Please design the body that carries and seals one fin shaft in a vehicle's hull. Heights are from the hull's axis, along the shaft.

The hull offers a 25 mm bore, a flat seat at 69 in a 41 mm pocket, and six M3 threads on a 31 mm circle, the first 30° from aft. Its skin, at 77.3 over the shaft and sloping 10.8° there, falls aft on a 1,150 mm arc; finish flush.

The 10 mm shaft brings two 6800 bearings (10 × 19 × 5), with lower faces at 37.7 and 59.7. A 22.4 mm plate closes the outer end at 73, with a 12.86 mm pilot 0.4 deep and three M2 screws on a 17 mm circle. Above it turns a 20 mm fitting.

A gear cup, 27.2 mm inside, surrounds everything from 34.3 to 54.5. Its two 2.5 mm pins, 12.1 mm off centre, fore and aft at neutral and reaching 36.8, must stop the fin at ±35° against 8 N m.

A hand puts 556 N on the outer bearing. Sea water, 6 bar; 80 a year.

Bearings and seals must share one axis, so the bearing bore, seal land and pilot are turned in one chucking, in 6061-T6, and hard-anodised where they seal.

The pilot is 24.86 mm as turned, which also passes inside the gear cup, and has an O-ring groove just under the flange. A 19.01 mm bore takes both bearings against a shoulder at 64.7. A circlip groove below them leaves 0.3 mm for a shim. At 6 bar the water pushes the shaft in with 47 N, which the circlip bears. About 2.9 mm of wall stands round the bearings.

Two glands for 1.8 mm cord seal the shaft. The inner one is a closed groove. The outer one is open at the top, with room for a backup ring, and the plate closes it.

Two curved slots in the inner end, 2.5 mm deep and open to the outside, let the stop pins run and catch them at ±35°. The flange is crowned to the hull's skin and its six screws are sunk.

CAD program (CadQuery, mm):

```python
"""Cartridge."""

import math
import cadquery as cq


def polar(r, angle):
    return r * math.cos(math.radians(angle)), r * math.sin(math.radians(angle))


PITCH = {2: 0.4, 2.5: 0.45, 3: 0.5, 4: 0.7, 5: 0.8, 10: 1}
CLEARANCE = {2: 2.4, 2.5: 2.9, 3: 3.4, 4: 4.5, 5: 5.5}
ANODISE_UM = 40  # hard anodising, which covers every land, groove and bore that seals; half of it grows outward
COAT = ANODISE_UM / 2000
PILOT_PLAY = 0.06  # of a sealed spigot in its bore, both anodised
PILOT = PILOT_PLAY + 4 * COAT  # off the diameter of a sealed spigot, as turned
HOUSING_PLAY = 0.01
EDGE = 0.3  # broken edge
LEAD_IN = 0.5
GLAND = {3: (2.55, 4), 2: (1.65, 2.65), 1.8: (1.5, 2.4), 1.5: (1.2, 2)}  # O-ring cord: depth and width of its groove, as turned; anodised, they squeeze 16 to 23%
HULL_R = 90
CONE_X = 210
REAR_X = 345.5
CONE_R = 86.4
REAR_R = 58.9
CONE_ARC = 1150
FLANGE_D = 40.5
FLANGE_PCD = 31
FLANGE_ANGLES = [30 + 60 * k for k in range(6)]
FLANGE_COUNTERBORE_D = 6.5
SEAT_BORE_D = 25
FLANGE_GRIP = 3
PILOT_CORD = 1.5
PILOT_GROOVE = 3.8
FIN_X = 265
FIN_STOP = 35
SEAT_Z, PLATE_SEAT, CARTRIDGE_END, CARTRIDGE_TOP = 69, 73, 34.8, 81.5
SHAFT_D = 10
FIN_BEARING = (10, 19, 5, 12.9)  # 6800: bore, outside, width, outside of the inner ring
FIN_BEARINGS_Z = (37.7, 59.7)  # 22 apart: 100 N at the fin's tip puts 560 N on the outer one, whose static rating is 840
FIN_CLIP = dict(groove=20, lug=4.1, back=2.2, hole=2, gap=5)  # DIN 472 19 x 1
FIN_SHIM = (13, 18.85, 0.3)  # DIN 988 13 x 19; keeps the circlip's lugs off the inner ring
CLIP_SLOT = 1.1
FIN_CLIP_Z = FIN_BEARINGS_Z[0] - FIN_SHIM[2] - CLIP_SLOT
SHAFT_CORD, SEAL_LAND_D, GREASE_D, GREASE_L = 1.8, 10.2, 17, 0.5
SHAFT_GLAND_D = SHAFT_D + 2 * GLAND[SHAFT_CORD][0]
OUTER_GLAND_Z, INNER_GLAND_Z = 69.2, 66
PLATE_RECESS_D = 22.8
PLATE_PCD = 17
PLATE_THREAD = 4.7
PLATE_ANGLES = [120 * k for k in range(3)]
STOP_PIN_D = 2.5
STOP_PIN_R = 12.1
STOP_ANGLES = (0, 180)
STOP_SLOT_W, STOP_SLOT_R, STOP_SLOT_TOP = 2.8, STOP_PIN_R, CARTRIDGE_END + 2.5
STOP_SLOT_SPAN = 2 * (FIN_STOP - math.degrees((STOP_SLOT_W - STOP_PIN_D) / 2 / STOP_SLOT_R))
SEAT_PILOT_R, FIN_BORE_R, BEARING_TOP = (SEAT_BORE_D - PILOT) / 2, (FIN_BEARING[1] + HOUSING_PLAY) / 2, FIN_BEARINGS_Z[1] + FIN_BEARING[2]
CARTRIDGE_OUTSIDE = [(SEAT_PILOT_R - LEAD_IN, CARTRIDGE_END), (SEAT_PILOT_R, CARTRIDGE_END + LEAD_IN), (SEAT_PILOT_R, SEAT_Z), (FLANGE_D / 2, SEAT_Z), (FLANGE_D / 2, CARTRIDGE_TOP)]
CARTRIDGE_INSIDE = [(FIN_BORE_R + EDGE, CARTRIDGE_END), (FIN_BORE_R, CARTRIDGE_END + EDGE), (FIN_BORE_R, BEARING_TOP), (GREASE_D / 2, BEARING_TOP), (GREASE_D / 2, BEARING_TOP + GREASE_L),
                    (SEAL_LAND_D / 2, BEARING_TOP + GREASE_L), (SEAL_LAND_D / 2, OUTER_GLAND_Z), (SHAFT_GLAND_D / 2, OUTER_GLAND_Z), (SHAFT_GLAND_D / 2, PLATE_SEAT - EDGE), (SHAFT_GLAND_D / 2 + EDGE, PLATE_SEAT),
                    (PLATE_RECESS_D / 2, PLATE_SEAT), (PLATE_RECESS_D / 2, CARTRIDGE_TOP)]


def turned(points):
    """A closed outline of (radius, z), revolved about the z axis."""
    return cq.Workplane("XZ").polyline(points).close().revolve(360, (0, 0, 0), (0, 1, 0))


def groove(r0, r1, z, width):
    return cq.Workplane("XY", origin=(0, 0, z)).circle(r1).circle(r0).extrude(width)


def drilled_depth(size, thread):
    """Depth of the tap drill's full diameter under a blind thread."""
    return thread + 1.6 * PITCH[size]


def tapped(size, thread):
    core, deep = (size - PITCH[size]) / 2, drilled_depth(size, thread)
    return turned([(0, 0.1), (size / 2, 0.1), (size / 2, -thread), (core, -thread), (core, -deep), (0, -deep - core * math.tan(math.radians(31)))])


def bolt_circle(d, z, angles):
    return cq.Workplane("XY", origin=(0, 0, z)).pushPoints([polar(d / 2, a) for a in angles])


cone = (
    cq.Workplane(cq.Plane(origin=(-FIN_X, 0, 0), xDir=(0, 0, -1), normal=(0, -1, 0)))
    .moveTo(0, CONE_X)
    .lineTo(CONE_R, CONE_X)
    .radiusArc((REAR_R, REAR_X), -CONE_ARC)
    .lineTo(0, REAR_X)
    .close()
    .revolve(360, (0, 0, 0), (0, 1, 0))
)

cartridge = (
    turned([*CARTRIDGE_OUTSIDE, *reversed(CARTRIDGE_INSIDE)])
    .intersect(cone)  # flush with the cone
    .cut(groove(SHAFT_D / 2, SHAFT_GLAND_D / 2, INNER_GLAND_Z, GLAND[SHAFT_CORD][1]))
    .cut(groove(SHAFT_D / 2, FIN_CLIP["groove"] / 2, FIN_CLIP_Z, CLIP_SLOT))
    .cut(groove(SEAT_BORE_D / 2 - GLAND[PILOT_CORD][0], SEAT_BORE_D / 2 + 0.01, SEAT_Z - PILOT_GROOVE, GLAND[PILOT_CORD][1]))
)

# flange screws
flange_seat = SEAT_Z + FLANGE_GRIP
cartridge = cartridge.cut(
    bolt_circle(FLANGE_PCD, flange_seat, FLANGE_ANGLES).circle(FLANGE_COUNTERBORE_D / 2).extrude(HULL_R - SEAT_Z)
).cut(
    bolt_circle(FLANGE_PCD, flange_seat, FLANGE_ANGLES).circle(CLEARANCE[3] / 2).extrude(-FLANGE_GRIP)
)

# plate screws
plate_hole = tapped(2, PLATE_THREAD)
for a in PLATE_ANGLES:
    cartridge = cartridge.cut(plate_hole.translate((*polar(PLATE_PCD / 2, a), PLATE_SEAT)))

# the stop pins run here
slot_inner, slot_outer = STOP_SLOT_R - STOP_SLOT_W / 2, STOP_SLOT_R + STOP_SLOT_W / 2
stop_slot = (
    cq.Workplane("XY", origin=(0, 0, CARTRIDGE_END))
    .moveTo(*polar(slot_outer, -STOP_SLOT_SPAN / 2))
    .threePointArc((slot_outer, 0), polar(slot_outer, STOP_SLOT_SPAN / 2))
    .tangentArcPoint(polar(slot_inner, STOP_SLOT_SPAN / 2), relative=False)
    .threePointArc((slot_inner, 0), polar(slot_inner, -STOP_SLOT_SPAN / 2))
    .tangentArcPoint(polar(slot_outer, -STOP_SLOT_SPAN / 2), relative=False)
    .close()
    .extrude(STOP_SLOT_TOP - CARTRIDGE_END)
)
for a in STOP_ANGLES:
    cartridge = cartridge.cut(stop_slot.rotate((0, 0, 0), (0, 0, 1), a))

result = cartridge
```
